Please design the liner that guides cables through a hollow robot joint. It turns with the output, while the motor's shaft spins round it at up to 3,030 rpm with a bore of 22 mm.

Take the link's shoulder as Z = 0, with Z toward the output. In front, the liner is bonded into the output hub: a Ø20.1 socket from Z = 40.5 to a stop at 47. At the rear it is bonded into an aluminium sleeve: a Ø20.1 socket from −57 to a step at −61.4. That sleeve runs in its own bearing and carries a magnetic encoder ring, which the liner must turn without slip or disturbance to its field.

Two 2.6 mm wires, a 2.2 mm bus and a 1.8 mm lead run inside and twist by up to a full turn either way; leave them at least 18 mm. The load is only their drag and the small bearing's. 2,000 a year.

The liner has about 1 mm of air on each side inside a fast shaft, so it must be straight, thin and stiff. Drawn and annealed 304 tube, 20 mm outside to ±0.05 with a 0.5 mm wall, does that as bought and needs only sawing and deburring, inside and out. Common tube may be 0.1 mm over size, which would leave no room for adhesive in the Ø20.1 sockets, and a burr would cut into the cables as they twist. It leaves 19 mm for the cables. A plastic tube would need a thicker wall, and plain steel would draw the encoder's field; 304 is hardly magnetic once it is annealed, but not while it is hard from drawing.

The length is 107.9 mm, from Z = −60.9 to 47. The front end meets the hub's stop and has 6.5 mm of bond. The rear end has 3.9 mm of bond and stops 0.5 mm short of the sleeve's step. That gap takes up the length errors of the whole joint, so the sleeve can sit where its bearing wants it.

The part in FreeCAD (millimetres):

```python
"""Cable tube 25."""

import FreeCAD as App
import Part
from FreeCAD import Vector

# Z runs toward the output, from the link's shoulder that the motor housing sits on.
bearing_w = 7
tube_d = 20
post_length = 25

STATOR_TOP = -3.5
SPRING = 1.5
READ_GAP = 1.3
TUBE_WALL = 0.5
SLEEVE_STEP = 3.3

flange = 3
hat = 3
ring_w = 17
spline_w = 10
hub_w = 4
sensor_w = 7
stator_w = 26

hat_z = 2 * flange
ring_z = hat_z + hat
ring_top = ring_z + ring_w
spline_z = ring_top + 1
hub_z = spline_z + spline_w
sensor_z = hub_z + hub_w
face_z = sensor_z + sensor_w
tube_top = face_z - 1
wall_z = STATOR_TOP - stator_w - 1.5
spring_z = wall_z - bearing_w - SPRING
back_z = spring_z - 1.5
board_z = back_z - post_length
track_z = board_z + READ_GAP
tube_foot = track_z + SLEEVE_STEP + 0.5


def tube(bore, d, z0, z1):
    foot = Vector(0, 0, z0)
    return Part.makeCylinder(d / 2, z1 - z0, foot).cut(Part.makeCylinder(bore / 2, z1 - z0, foot))


def make_cable_tube():
    """It turns the output's encoder ring, and keeps the cables off the rotor shaft. The output hub holds its front end, and the sleeve's bearing its rear."""
    return tube(tube_d - 2 * TUBE_WALL, tube_d, tube_foot, tube_top)


result = make_cable_tube()
Part.show(result)
```
